Four hydraulic cylinders move the arm of a demolition robot, each with a stroke of 280 mm, and all use this rod; that makes 600 a year. At one end sits a piston 24 mm long, tapped M20 × 1.5. At the other, a steel eye is welded on, its flat 331 mm from the piston's face. Seals and guide are made for a 25 mm rod. The strongest cylinder pushes with 35 kN and pulls with 26.5 kN, with 696 mm between its pins at full stroke. Grit and spray settle on the rod, and breaker shock runs through it all day.

At full stroke the danger is buckling. A 25 mm steel rod pinned over 696 mm holds π²EI/L² = 82 kN, 2.3 times the push, so weldable S355 is strong enough. It is turned, ground, and hard-chromed where the seals run.

The piston's end is an M20 × 1.5 stud, 22 long, with a square shoulder behind it that takes the push. A relief with a 1.25 radius separates thread and shoulder, since a sharp corner there would crack first. It leaves 17.7 mm: 26,500 / 246 = 108 MPa at full pull. A slight taper behind the shoulder leads the rod into its seals.

At the eye's end a 45° bevel, 7 deep, makes room for the weld. Filled, it gives π/4 × (25² − 11²) = 396 mm², or 67 MPa. The rod ends flat, 331 from the shoulder.

CAD program (build123d, mm):

```python
"""Arm rod."""

import math
from functools import cache
from build123d import *

ROD_D = 25
ARM_STROKE = 280
DEAD_LENGTH = 136
ROD_EYE_FLAT = 20
ROD_BEVEL = 7
PISTON_START = 41
PISTON_L = 24
ROD_THREAD = 20
CUT = Mode.SUBTRACT


def along(origin, angle, ahead, left=0, *radius):
    """The point so far ahead of origin at an angle, and so far to the left of that line."""
    c, s = math.cos(math.radians(angle)), math.sin(math.radians(angle))
    return (origin[0] + ahead * c - left * s, origin[1] + ahead * s + left * c, *radius)


def heading(a, b):
    return math.degrees(math.atan2(b[1] - a[1], b[0] - a[0]))


def contour(*corners):
    """A face inside corners, anticlockwise: (x, y) is sharp, (x, y, r) rounded, and (x, y, 0, r) wraps round a pin."""
    corners = [(*c, 0, 0)[:4] for c in corners]
    lines = []
    for a, b in zip(corners, corners[1:] + corners[:1]):
        out = heading(a, b) - math.degrees(math.acos((a[3] - b[3]) / math.dist(a[:2], b[:2])))
        lines.append((along(a, out, a[3]), along(b, out, b[3]), out + 90))
    bends = []
    for corner, (_, arrive, way_in), (leave, _, way_out) in zip(corners, lines[-1:] + lines, lines):
        turn = (way_out - way_in + 180) % 360 - 180
        if corner[3]:
            bends.append((arrive, along(corner, way_in - 90 + turn % 360 / 2, corner[3]), leave))
        elif corner[2]:
            back, r = corner[2] * abs(math.tan(math.radians(turn / 2))), math.copysign(corner[2], turn)
            crown = along(along(corner, way_in, -back, r), way_in + turn / 2, 0, -r)
            bends.append((along(corner, way_in, -back), crown, along(corner, way_out, back)))
        else:
            bends.append((corner[:2],))
    edges = [Edge.make_three_point_arc(*bend) for bend in bends if len(bend) == 3]
    edges += [Edge.make_line(a[-1], b[0]) for a, b in zip(bends, bends[1:] + bends[:1])]
    face = Face(Wire(edges))
    return face if face.normal_at().Z > 0 else -face


def window(x0, y0, x1, y1, r=0):
    return contour((x0, y0, r), (x1, y0, r), (x1, y1, r), (x0, y1, r))


@cache
def make_rod(stroke):
    """Zero is the shoulder for the piston, with a rounded relief below it: 108 MPa at the strongest cylinder's full pull.
    The other end is bevelled at 45 degrees for the eye's MAG weld, which fills the bevel: 396 mm2, 67 MPa."""
    end, r, stud = stroke + DEAD_LENGTH - ROD_EYE_FLAT - PISTON_START - PISTON_L, ROD_D / 2, ROD_THREAD / 2
    with BuildPart() as rod:
        with BuildSketch(Plane.XZ):
            add(contour((0, -22), (stud - 1, -22), (stud, -21), (stud, 0), (r - 0.7, 0), (r, 2.5), (r, end - ROD_BEVEL), (r - ROD_BEVEL, end), (0, end)))
            add(window(stud - 1.15, -4, ROD_D, 0, 1.25), mode=CUT)
        revolve(axis=Axis.Z)
    return rod.part


result = make_rod(ARM_STROKE)
```
